Each side of a tilting head is locked by squeezing a 19 mm cast cheek from outside, and this part does the squeezing. Taking the cheek's outer face as datum, a pivot in the cheek's 25 mm bore ends 0.5 mm below it. The pivot has a central M10 thread and two 4 mm spring pins on a 17.5 mm circle, which stand 3.5 mm proud of the datum. The cheek's face is flat out to a radius of 25 mm. An M10 cap screw with a 16 mm head pulls with 7.5 kN, and the rubbing face must hold about 17 N m and pass it to the pins. Coolant and chips reach it. With two per table, 3,000 are needed a year.

Holding torque grows with the friction radius, so the disc covers nearly all of the cheek's flat face: 51 mm across, with 0.8 mm chamfers. At friction 0.12 and a mean radius of 18.6 mm, 7.5 kN holds 0.12 × 7,500 × 0.0186 = 17 N m.

The torque loads each pin with 17/0.0175, about 1 kN. The pin holes are blind and 4.5 mm deep, so the 3.5 mm pins cannot bottom and lift the disc off the cheek. With 8 mm of thickness, the outer face stays unbroken except for the 11 mm screw hole.

C45 bar is turned and drilled, and chrome plating protects it from coolant.

The part in FreeCAD (millimetres):

```python
"""Clamp disc."""

from math import radians, tan

import FreeCAD as App
import Part
from FreeCAD import Vector

EDGE = 0.5
POINT = tan(radians(20)) / 2  # a 140 degree drill's point, per mm of diameter
CLEAR = {5: 5.5, 6: 6.6, 8: 9, 10: 11}
RING_D = 51
DISC_T = 8
DISC_PIN_D = 4
DISC_PINS = 17.5
DISC_HOLE_DEPTH = 4.5


def rims(body, d):
    """The circular edges of diameter d."""
    return [e for e in body.Edges
            if isinstance(e.Curve, Part.Circle) and abs(e.Curve.Radius - d / 2) < 1e-6]


def ring(outside, bore, length, edge=EDGE):
    body = Part.makeCylinder(outside / 2, length).cut(Part.makeCylinder(bore / 2, length))
    body = body.makeChamfer(edge, rims(body, outside))
    return body.makeChamfer(EDGE, rims(body, bore))


def drilled(d, depth):
    """A blind hole with its drill point, from z = 0 up."""
    hole = Part.makeCylinder(d / 2, depth)
    return hole.fuse(Part.makeCone(d / 2, 0, POINT * d, Vector(0, 0, depth)))


DISC_PIN_HOLES = [Vector(DISC_PINS / 2, 0, 0), Vector(-DISC_PINS / 2, 0, 0)]

disc = ring(RING_D, CLEAR[10], DISC_T, 0.8)
for position in DISC_PIN_HOLES:
    disc = disc.cut(drilled(DISC_PIN_D, DISC_HOLE_DEPTH).translated(position))

result = disc
Part.show(result)
```
